This shaft joins a robot's forearm to its roll gearbox and lets two 6 mm cables into the forearm. Distances run from the forearm's joint face, positive toward the gearbox.

- Forearm: bore 44, 5 deep; eight M6 screws on a 114 circle from 22.5°; a 6 mm pin at 11.25° on that circle.
- Crossed roller bearing 55 × 120 × 15, front at 12. Its inner ring has eight M5 threads on a 65 circle. Its outer ring's eight M5 screws, on a 105 circle with 8.5 mm heads, must be driven from the forearm's side once the shaft is in. Both circles start at 0°.
- Lip seal 28 × 40 × 7, from 98 to 105.
- Gearbox cup at 108: bore 10, six M5 screws on a 19 circle.
- The cables come in from the side at 39 and 46 and leave along the axis. A slit oval grommet, 18 × 30 mm with a 22 mm wide rim, is glued in where they enter, and keeps them off the steel.

A 128 mm recess surrounds the front. Peak torque is 43 N m, over ±180°; the bearing takes the bending. 300 a year.

All the seats share one axis, so the shaft is turned from a C45 slug, with journal and stem in one chucking. The seal's track is hardened and ground, since a lip with grit under it wears a groove in soft steel.

The front flange is 126 mm across and 10 mm thick, which leaves 2 mm to the bearing. Eight 9.5 mm holes through it let a driver and the 8.5 mm heads reach the outer ring's screws. The inner ring's screws are sunk 5.5 mm, so the forearm seats flat.

Behind the bearing comes a 38 mm tube with a 25 mm bore. An 18 × 30 mm window, in a flat, takes both cables. Treated as fully slit there, the tube sees 43,000×6.5/7,300 = 38 MPa, which C45 carries easily.

The bore stops at 62 mm, so the 28 mm stem is closed against grease. Six M5 screws at 9 kN hold the cup to 6×9×0.15×9.5 = 77 N m by friction.

The model, in build123d:

```python
"""Roll shaft. The forearm's joint face lies at z = -208, and +z points toward the gearbox."""

import math
from typing import NamedTuple
from build123d import *

PITCH = {2.5: 0.45, 3: 0.5, 4: 0.7, 5: 0.8, 6: 1, 8: 1.25, 10: 1.5, 12: 1.75}
CLEAR = {3: 3.4, 4: 4.5, 5: 5.5, 6: 6.6, 8: 9, 10: 11}
HEAD = {3: 5.5, 4: 7, 5: 8.5, 6: 10, 8: 13, 10: 16}
SLIP = 0.04  # play of a pilot, taken off the spigot
FINE = 0.01  # the same on the bearing's journal and the gearbox cup's pilot
TIGHT = 0.02  # a pressed pin's or ring's hole is so much under
LINK_DOWEL = (6, 16)
CUP_DEEP = 21.4
CUP_BORE = 10
CUP_PILOT = 3
CUP_CIRCLE = 19
CUP_SCREWS = 6
CUP_SCREW = 5
ROLL_BEARING = (55, 120, 15)
BARREL_FRONT = -207
ROLL_BEARING_X, ROLL_OUTER_CIRCLE, ROLL_INNER_CIRCLE, ROLL_SCREWS = -181, 105, 65, 8
ROLL_SEAT = -78.6
ROLL_SEAL = (28, 40, 7)
ROLL_FLANGE = (126, 10)
ROLL_TUBE = (38, 25, -140)
ROLL_PILOT = (44, 4)
ROLL_WINDOW = (18, -169, -157)
ROLL_FLAT = 15.5
COLLAR_CIRCLE = 114
COLLAR_SCREWS = 8


def point(way, level, pair):
    """The point at that level on the axis of way; pair gives the other two coordinates."""
    xyz = list(pair)
    xyz.insert("XYZ".index(way[-1]), level)
    return Vector(*xyz)


def direction(way):
    return point(way, -1 if way[0] == "-" else 1, (0, 0))


def at(way, level, pair=(0, 0), spin=0):
    """A place whose z points that way."""
    return Plane(point(way, level, pair), x_dir=(0, 1, 0) if way[-1] == "X" else (1, 0, 0), z_dir=direction(way)).location * Rot(0, 0, spin)


def polar(radius, angle, centre=(0, 0)):
    return centre[0] + radius * math.cos(math.radians(angle)), centre[1] + radius * math.sin(math.radians(angle))


def circle_of(diameter, count, start=0, centre=(0, 0)):
    return [polar(diameter / 2, start + 360 * k / count, centre) for k in range(count)]


def outline(*points, radius=0):
    """A polygon; a third number on a point rounds that corner."""
    with BuildSketch() as sketch:
        turn = sum(a[0] * b[1] - a[1] * b[0] for a, b in zip(points, points[1:] + points[:1]))
        Polygon(*[p[:2] for p in points[::1 if turn > 0 else -1]], align=None)
        for p in points:
            if r := p[2] if len(p) > 2 else radius:
                fillet(sketch.vertices().sort_by_distance((*p[:2], 0))[0], r)
    return sketch.face()


def oblong(u0, u1, v0, v1, radius=0):
    return outline((u0, v0), (u1, v0), (u1, v1), (u0, v1), radius=radius)


def stadium(a, b, width):
    with BuildSketch() as sketch:
        with Locations(Location(((a[0] + b[0]) / 2, (a[1] + b[1]) / 2), math.degrees(math.atan2(b[1] - a[1], b[0] - a[0])))):
            SlotCenterToCenter(math.dist(a, b), width)
    return sketch.face()


def laid(axis, level, face):
    return {"X": Plane.YZ.offset(level), "Y": Plane.XZ.offset(-level), "Z": Plane.XY.offset(level)}[axis].location * face


def slab(axis, start, end, face, mode=Mode.ADD, draft=0, rounds=0):
    """Extrudes a face along an axis from start to end; it narrows by draft, and rounds is the radius of its far rim."""
    face = laid(axis, start, face)
    way = direction(axis) * math.copysign(1, end - start)
    face = face if face.normal_at().dot(way) > 0 else -face
    solid = Solid.extrude_taper(face, way * abs(end - start), draft) if draft else Solid.extrude(face, way * abs(end - start))
    add(solid.fillet(rounds, solid.faces().sort_by(Axis((0, 0, 0), way))[-1].edges()) if rounds else solid, mode=mode)


def chamfered(profile):
    """A closed profile of (diameter, z) as (radius, z); a third number on a point chamfers that corner."""
    flat, out = [Vector(p[0] / 2, p[1]) for p in profile], []
    for k, p in enumerate(profile):
        out += [flat[k] + (flat[j % len(flat)] - flat[k]).normalized() * p[2] for j in (k - 1, k + 1)] if len(p) > 2 else [flat[k]]
    return [(v.X, v.Y) for v in out]


def turn(profile, place=Location(), mode=Mode.ADD):
    """Revolves a closed profile of (diameter, z) about the z of place."""
    add(place * Solid.revolve(laid("Y", 0, outline(*chamfered(profile))), 360, Axis.Z), mode=mode)


class Holes(NamedTuple):
    """A pattern of holes in a face that looks that way."""
    name: str
    way: str
    level: float
    spots: list
    d: float
    depth: float
    kind: str = "drill"
    through: bool = False
    sunk: tuple = ()  # diameter and depth of a counterbore
    pitch: float = 0

    def places(self, lift=0):
        return [at(self.way, self.level, p) * Pos(0, 0, lift - (self.sunk[1] if self.sunk else 0)) for p in self.spots]


def tapped(name, way, level, spots, m, depth, through=False, pitch=0):
    return Holes(name, way, level, spots, m, depth, "tap", through, (), pitch or PITCH[m])


def clear(name, way, level, spots, m, depth, sunk=0):
    return Holes(name, way, level, spots, CLEAR[m], depth, "drill", True, (HEAD[m] + 1, sunk) if sunk else ())


def reamed(name, way, level, spots, d, depth, through=False):
    return Holes(name, way, level, spots, d, depth, "ream", through)


def dowelled(way, level, spots, depth=LINK_DOWEL[1] / 2, through=False, grip=TIGHT):
    """Holes that links' dowels are pressed into."""
    return reamed("dowel", way, level, spots, LINK_DOWEL[0] - grip, depth, through)


def run_out(holes):
    """How much deeper than its thread or reamed length a blind hole is drilled."""
    return {"tap": 3 * holes.pitch, "ream": 1.5}.get(holes.kind, 0)


def drill(*patterns):
    for h in patterns:
        with Locations(*[at(h.way, h.level, p) for p in h.spots]):
            top = (Align.CENTER, Align.CENTER, Align.MAX)
            core, deep = h.d - (h.pitch or 0.2 * (h.kind == "ream")), h.depth + run_out(h)
            tip = [(h.d, -h.depth), (0, -h.depth)] if h.through else [(h.d, -h.depth)] * (core < h.d) + [(core, -h.depth)] * (core < h.d) + [(core, -deep), (0, -deep - 0.18 * core)]
            mouth = [(h.sunk[0], 0), (h.sunk[0], -h.sunk[1]), (h.d, -h.sunk[1])] if h.sunk else [(h.d, 0)]
            turn([(0, 0), *mouth, *tip], mode=Mode.SUBTRACT)


ROLL_BEARING_FRONT = ROLL_BEARING_X - ROLL_BEARING[2]
ROLL_FACE, ROLL_END = BARREL_FRONT - 1, ROLL_SEAT - CUP_DEEP
ROLL_SHAFT = [(ROLL_TUBE[1], ROLL_FACE - ROLL_PILOT[1], 1), (ROLL_PILOT[0] - SLIP, ROLL_FACE - ROLL_PILOT[1], 0.5), (ROLL_PILOT[0] - SLIP, ROLL_FACE), (ROLL_FLANGE[0], ROLL_FACE, 0.5), (ROLL_FLANGE[0], ROLL_FACE + ROLL_FLANGE[1], 0.5),
              (76, ROLL_FACE + ROLL_FLANGE[1]), (76, ROLL_BEARING_FRONT), (ROLL_BEARING[0] - FINE, ROLL_BEARING_FRONT), (ROLL_BEARING[0] - FINE, ROLL_BEARING_X - 1, 1), (ROLL_TUBE[0], ROLL_BEARING_X - 1), (ROLL_TUBE[0], ROLL_TUBE[2], 2),
              (ROLL_SEAL[0], ROLL_TUBE[2]), (ROLL_SEAL[0], ROLL_END, 0.5), (CUP_BORE - FINE, ROLL_END), (CUP_BORE - FINE, ROLL_END + CUP_PILOT, 0.3), (0, ROLL_END + CUP_PILOT), (0, ROLL_TUBE[2] - 6), (ROLL_TUBE[1], ROLL_TUBE[2] - 6)]
CUP_SPOTS, COLLAR_SPOTS, COLLAR_DOWEL = circle_of(CUP_CIRCLE, CUP_SCREWS), circle_of(COLLAR_CIRCLE, COLLAR_SCREWS, 180 / COLLAR_SCREWS), polar(COLLAR_CIRCLE / 2, 90 / COLLAR_SCREWS)
ROLL_INNER_BOLTS = clear("bearing screws", "-Z", ROLL_FACE, circle_of(ROLL_INNER_CIRCLE, ROLL_SCREWS), 5, ROLL_BEARING_FRONT - ROLL_FACE, 5.5)
ROLL_SHAFT_HOLES = [ROLL_INNER_BOLTS, tapped("collar screws", "-Z", ROLL_FACE, COLLAR_SPOTS, 6, ROLL_FLANGE[1], True),
                    Holes("ways to the outer ring's screws", "-Z", ROLL_FACE, circle_of(ROLL_OUTER_CIRCLE, ROLL_SCREWS), HEAD[5] + 1, ROLL_FLANGE[1], through=True),
                    tapped("flexspline screws", "+Z", ROLL_END, CUP_SPOTS, CUP_SCREW, 12), dowelled("-Z", ROLL_FACE, [COLLAR_DOWEL], ROLL_FLANGE[1], True)]


def roll_window(more=0):
    return stadium(*[(0, z) for z in ROLL_WINDOW[1:]], ROLL_WINDOW[0] + more)


with BuildPart() as shaft:
    turn(ROLL_SHAFT)
    slab("Y", -ROLL_FLAT, -ROLL_TUBE[0], oblong(-ROLL_TUBE[0], ROLL_TUBE[0], ROLL_BEARING_X, ROLL_TUBE[2]), Mode.SUBTRACT)
    slab("Y", -ROLL_FLAT, 0, roll_window(), Mode.SUBTRACT)
    drill(*ROLL_SHAFT_HOLES)

result = shaft.part
```
